Lower of two plates that hold a camera drone's six arms. Datum: its centre, seen from above, x right, y up (aft).

- Arms lie at 30°, 90° and so on. Each has clamps at radii 51 and 84.5 mm, with tabs 6 mm radially, 11 across at the root and 2 high, and M3 screws 12.5 mm either side, driven from above only.
- Connector tabs, 3 × 10 mm, at radius 43.5.
- Each arm lifts 22.6 N at radius 424, all together.
- A 2.8 kg load hangs on M3 screws at (±26, ±73), at up to 3 g.
- Power board: M2 at (±17, 17) and (±24, −6.5).
- Speed controllers: M2 at radius 66, 7.2 mm either side of each line midway between arms. They need air at radius 72 to 84.
- Two 5.5 mm battery leads come from aft at x = ±4.6, are tied down at y = 60 to 70, and rise to y = 0. A thin lead passes at (48, 0).
- Light; 30 a year.

Six arms load the plate at once, and each presses 22.6 × 339.5 / 33.5 = 229 N into it at the inner clamp. Carbon plate gives the stiffness at low weight. At 2 mm it is as thick as the clamps' tabs are high.

It is drilled and routed in one set-up, to 180 mm across. A router leaves round inside corners, so each tab slot is 12.9 mm long, and its 1.3 mm corners clear the tabs of 10 and 11 mm. The outer slots come within 2.3 mm of the rim.

Since the clamp screws are driven only from above, their 24 holes are 4.2 mm, for press-in threaded nuts. Six triangular windows, from about radius 66 to 84 mm, cool the speed controllers and save weight. The battery leads rise through an 18 × 36 mm slot, round-ended to take a rubber grommet, since a cut carbon edge would chafe them. Four 3 mm holes take the leads' cable ties.

The model, in CadQuery:

```python
"""Bottom plate."""

from math import cos, radians, sin
import cadquery as cq

ARM_ANGLES = (-90, -30, 30, 90, 150, 210)
SHEET = 2
CORNER = 1.3  # inside corners of routed pieces
M3_CLEAR = 3.4
M2_CLEAR = 2.4
CLAMP_T = 6
SCREW_PITCH = 25
TAB_W = 10
TAB_PLAY = 0.15
TAB_SLOT = TAB_W + 2 * (CORNER + TAB_PLAY)
HUB_D = 180
HUB_CLAMPS = (51, 84.5)
WINDOW_FROM, WINDOW_TO, WINDOW_W, WINDOW_R = 64, 84, 25, 2
PRESS_NUT_HOLE = 4.2
LEAD_SLOT_W, LEAD_SLOT_FROM, LEAD_SLOT_TO = 18, -10, 26  # the battery leads' way down
WIRE_HOLE_D, WIRE_HOLE_AT = 6, 48  # the receiver lead's way down
TIE_X = 8
TIE_YS = (60, 70)
TIE_HOLE = 3
SOCKET_TAB_AT = 43.5
SOCKET_TAB_T = 3
BOX_SCREWS = [(x, y) for x in (-26, 26) for y in (-73, 73)]
BOARD_HOLES = [(s * x, y) for x, y in ((17, 17), (24, -6.5)) for s in (-1, 1)]
ESC_POST_AT = 66
ESC_POST_Y = 7.2


def hub_plate():
    """What both hub plates share: the rim, a window between the arms, and the slots for the clamps' and sockets' tabs."""
    window = (
        cq.Workplane("XY")
        .polyline([(WINDOW_FROM, 0), (WINDOW_TO, -WINDOW_W / 2), (WINDOW_TO, WINDOW_W / 2)])
        .close()
        .extrude(SHEET)
        .edges("|Z")
        .fillet(WINDOW_R)
    )
    plan = cq.Workplane("XY").circle(HUB_D / 2).extrude(SHEET)
    for i in range(6):
        plan = plan.cut(window.rotate((0, 0, 0), (0, 0, 1), 60 * i))
    for radius, width in (*((r, CLAMP_T) for r in HUB_CLAMPS), (SOCKET_TAB_AT, SOCKET_TAB_T)):
        slot = (
            cq.Workplane("XY")
            .box(width + TAB_PLAY, TAB_SLOT, SHEET, centered=(True, True, False))
            .edges("|Z")
            .fillet(CORNER)
            .translate((radius, 0, 0))
        )
        for angle in ARM_ANGLES:
            plan = plan.cut(slot.rotate((0, 0, 0), (0, 0, 1), angle))
    return plan


def turned(x, y, angle):
    """The point x, y, turned about the hub's centre."""
    a = radians(angle)
    return x * cos(a) - y * sin(a), x * sin(a) + y * cos(a)


HUB_SCREWS = [turned(x, s * SCREW_PITCH / 2, a) for a in ARM_ANGLES for x in HUB_CLAMPS for s in (-1, 1)]
ESC_POST_SPOTS = [turned(ESC_POST_AT, s * ESC_POST_Y, a + 90) for a in ARM_ANGLES for s in (-1, 1)]

plate = (
    hub_plate()
    .pushPoints([(0, (LEAD_SLOT_FROM + LEAD_SLOT_TO) / 2)])
    .slot2D(LEAD_SLOT_TO - LEAD_SLOT_FROM, LEAD_SLOT_W, 90)
    .cutBlind(SHEET)
    .pushPoints(HUB_SCREWS)
    .circle(PRESS_NUT_HOLE / 2)
    .cutBlind(SHEET)
    .pushPoints(BOX_SCREWS)
    .circle(M3_CLEAR / 2)
    .cutBlind(SHEET)
    .pushPoints(BOARD_HOLES + ESC_POST_SPOTS)
    .circle(M2_CLEAR / 2)
    .cutBlind(SHEET)
    .pushPoints([(s * TIE_X, y) for s in (-1, 1) for y in TIE_YS])
    .circle(TIE_HOLE / 2)
    .cutBlind(SHEET)
    .pushPoints([(WIRE_HOLE_AT, 0)])
    .circle(WIRE_HOLE_D / 2)
    .cutBlind(SHEET)
)

result = plate
```
